Each pole of a 12 kV outdoor breaker stands on an earthed steel box. This part carries the pole's live upper half and insulates it from the box.

Heights are from the box's roof, on the pole's axis.

- Foot: four M10 bolts on 80 x 66 mm, round a 44 mm roof opening to be sealed.
- Top: a live copper ring, 130 mm across, rests at 235 mm. Four M6 screws on a 112 mm circle pass up through it.
- A collar of 131 mm bore hangs 13 mm below that ring; seal against it.
- A drive rod up to 42 mm across moves inside.
- Transformer sheds stand 89 mm behind the axis.
- Loads: 2,000 N upward; 300 N down, 255 mm behind the axis.
- Insulation: 42 kV for a minute, 75 kV impulse, 120 mm in air, 372 mm creepage.
- Rain, dust and sun; 4,500 a year.

Creepage shapes the outside. From flange to roof the plain profile measures about 240 mm. Five sheds, 136 and 128 mm across, add about 190 mm and bring it to about 430 mm. Their tops slope outward to shed water. The bore has only its 235 mm of height and misses 372 mm, so it is kept dry by O-rings at foot and flange. The four M6 screws pass inside the flange's O-ring, so each also needs a copper sealing ring under its head.

Cast epoxy insulates and carries load in one piece. It must be an outdoor, cycloaliphatic grade, as ordinary bisphenol-A epoxy chalks and tracks in sun and rain. Pressure gelation casts it round four brass M10 inserts and four flanged screw sleeves. The foot is 148 mm across, so its O-ring groove lies outside the bolts.

The tube is lightly loaded. Just above the foot, tension and bending give 2,000 / 2,590 + 76,500 / 44,800 = 2.5 MPa.

The bore narrows from 68 mm at the foot to 62 mm at the top, because its core is drawn downward. That leaves at least 10 mm round the rod. The pockets for the screw heads open sideways, so the mould's halves can leave them. A 12 mm gusset stands under the flange at the front. It ends 64 mm from the axis, inside the collar's bore. At 69 mm it would reach 3.5 mm under the collar with no gap below it, and a collar cast slightly long would land there and hold the flange off the ring.

CAD program (CadQuery, mm):

```python
"""Lower housing."""

import math
import cadquery as cq


def polar(radius, degrees):
    return radius * math.cos(math.radians(degrees)), radius * math.sin(math.radians(degrees))


ROOF = 201
BASE_D = 148
BASE_TOP = 247
LOWER_D = 88
COLLAR_Z = 423
SHED_PITCH = 22.5
LOWER_SHED_Z, LOWER_SHEDS = 277.5, (136, 128, 136, 128, 136)
GUSSET_W, GUSSET_Z = 12, 394
POLE_BOLTS = [(x, y) for y in (-33, 33) for x in (-40, 40)]
COLLAR_SCREWS = [polar(56, 45 + 90 * k) for k in range(4)]
FOOT_INSERT = (16, 28)
COLLAR_SLEEVE_D = 9
COLLAR_FLANGE_D = 14
COLLAR_FLANGE_T = 1.5
SEAT_D = 130
SEAT_Z = 436
COLLAR_SEAL_Z, COLLAR_SCREW_Z = 432.7, 428


def rounded(plane, corners):
    """A closed outline through corners (u, v) or (u, v, radius); the first corner is sharp."""
    spots = [cq.Vector(c[0], c[1]) for c in corners]
    outline = cq.Workplane(plane, origin=(0, 0, -ROOF)).moveTo(*corners[0][:2])
    for k in range(1, len(corners)):
        spot = spots[k]
        if len(corners[k]) == 2:
            outline = outline.lineTo(spot.x, spot.y)
            continue
        radius = corners[k][2]
        back = (spots[k - 1] - spot).normalized()
        on = (spots[(k + 1) % len(spots)] - spot).normalized()
        half = back.getAngle(on) / 2
        leg, crown = radius / math.tan(half), radius / math.sin(half) - radius
        start, middle, end = spot + back * leg, spot + (back + on).normalized() * crown, spot + on * leg
        outline = outline.lineTo(start.x, start.y).threePointArc((middle.x, middle.y), (end.x, end.y))
    return outline.close()


def sheds(core_d, first, pitch, diameters, slope=0.2):
    """The corners of a row of weather sheds, going up."""
    r, corners = core_d / 2, []
    for k, d in enumerate(diameters):
        z = first + k * pitch
        corners += [(r, z - 2, 1.5), (d / 2, z - 1, 0.9), (d / 2, z + 1, 0.9), (r, z + 1 + slope * (d / 2 - r), 1.5)]
    return corners


def steps(start, *lands):
    """The corners of a stepped round profile from z = start: each land is (diameter, z at its end)."""
    corners = []
    for d, end in lands:
        corners += [(d / 2, start), (d / 2, end)]
        start = end
    return corners


def insert_lands(d, length):
    """Two knurled bands and the groove between them."""
    return [(d, length / 2 - 2), (d - 1.5, length / 2 + 2), (d, length)]


def cast_insert(d, length):
    return (
        cq.Workplane("XZ")
        .polyline([(0, 0), *steps(0, *insert_lands(d, length)), (0, length)])
        .close()
        .revolve(360, (0, 0), (0, 1))
        .faces("<Z or >Z")
        .edges()
        .chamfer(0.5)
    )


core = LOWER_D / 2
part = rounded(
    "XZ",
    [(34, ROOF), (67, ROOF), (67, ROOF + 2), (70.5, ROOF + 2), (70.5, ROOF), (BASE_D / 2, ROOF), (BASE_D / 2, BASE_TOP - 8, 15), (core, BASE_TOP, 6),
     *sheds(LOWER_D, LOWER_SHED_Z, SHED_PITCH, LOWER_SHEDS, 0.14), (core, COLLAR_Z, 2),
     *steps(COLLAR_Z, (SEAT_D, COLLAR_SEAL_Z - 1.7), (SEAT_D - 3, COLLAR_SEAL_Z + 1.7), (SEAT_D, SEAT_Z)), (31, SEAT_Z)],
).revolve(360, (0, 0), (0, 1))

# ends inside the collar's bore, so that a long collar can't land on it
gusset = rounded(
    "YZ",
    [(2 - core, GUSSET_Z - 2), (2 - core, COLLAR_Z), (1 - SEAT_D / 2, COLLAR_Z), (1 - SEAT_D / 2, COLLAR_Z - 5, 2)],
).extrude(GUSSET_W / 2, both=True)
part = part.union(gusset)

for x, y in POLE_BOLTS:
    part = part.cut(cast_insert(*FOOT_INSERT).translate((x, y, 0)))

collar = cq.Workplane("XY", origin=(0, 0, COLLAR_Z - ROOF))
part = part.cut(collar.pushPoints(COLLAR_SCREWS).circle(COLLAR_SLEEVE_D / 2).extrude(SEAT_Z - COLLAR_Z))

# pockets for the screws' heads, open toward the mould's halves
pockets = (
    collar.pushPoints([(x + math.copysign(10, x), y) for x, y in COLLAR_SCREWS])
    .slot2D(20 + COLLAR_FLANGE_D, COLLAR_FLANGE_D)
    .extrude(COLLAR_SCREW_Z + COLLAR_FLANGE_T - COLLAR_Z)
)
part = part.cut(pockets)

result = part
```
